This is the main beam of a robot's forearm, with the cables inside. Distances are ahead of the elbow axis.

- Starts at an end plate 30 mm ahead and meets the nose at 860 mm.
- The nose has two 6 mm side plates, 100 mm apart over their outsides, and is open underneath.
- Cheek plates grip both sides from the elbow out to 430 mm.
- The wrist pivot, 1,010 mm ahead, loads it with up to 2.6 kN down and 1.4 kN sideways, and it is twisted at each swing. The side load acts about 500 mm ahead of the pivot, so it also bends the beam sideways there, with about 0.7 kN m. The pivot also pushes back toward the elbow with about 11 kN at most, on a line that passes 94 mm under the beam's middle at 430 mm.
- Seven cables and an air tube lie side by side, 70 mm wide, in waves 100 mm high, and leave downward at the nose.
- A fitter must get fingers to them from above, near the nose.
- 40 a year.

Bending both ways, twist and a cable duct all point to a closed section. Standard rectangular tube gives it with one saw cut: 150 × 100 × 6 mm in S355, 830 mm long. Inside it is 138 × 88 mm, enough for the waves.

The worst section is where the cheeks end, 580 mm from the wrist. The down load gives 13 MPa there, the side load, with its lever of about 1,080 mm, 17 and the push toward the elbow another 13.

Two openings are milled. A 64 mm hand hole in the top sits 55 mm from the front, where bending has fallen to about two fifths up and down, and to two thirds sideways. In the floor the nose's 88 mm opening runs on for 30 mm and then closes in a half round of 44 mm radius. That keeps the ends of the nose's side seams out of a sharp corner, where a crack could start.

CAD program (CadQuery, mm):

```python
"""Forearm tube. x counts from the elbow axis and is negative ahead of it; y points up from the tube's middle."""

import cadquery as cq

TUBE = (150, 100)
TUBE_WALL = 6
TUBE_R = 10
TUBE_X = (-860, -30)
HAND_HOLE_X, HAND_HOLE_D = -805, 64
NOSE_RELIEF_W, NOSE_RELIEF_RUN = TUBE[1] - 2 * TUBE_WALL, 30  # the opening under the nose runs on past the side seams, and ends in a half round in the tube's floor


def bar(width, height, r):
    return (
        cq.Workplane("YZ", origin=(TUBE_X[0], 0, 0))
        .rect(width, height)
        .extrude(TUBE_X[1] - TUBE_X[0])
        .edges("|X")
        .fillet(r)
    )


tube = bar(*TUBE, TUBE_R).cut(bar(TUBE[0] - 2 * TUBE_WALL, TUBE[1] - 2 * TUBE_WALL, TUBE_R - TUBE_WALL))

hand_hole = (
    cq.Workplane("XZ", origin=(HAND_HOLE_X, TUBE[0] / 2, 0))
    .circle(HAND_HOLE_D / 2)
    .extrude(TUBE_WALL)
)
nose_relief = (
    cq.Workplane("XZ", origin=(TUBE_X[0], -TUBE[0] / 2, 0))
    .slot2D(2 * NOSE_RELIEF_RUN + NOSE_RELIEF_W, NOSE_RELIEF_W)
    .extrude(-TUBE_R)
)

result = tube.cut(hand_hole).cut(nose_relief)
```
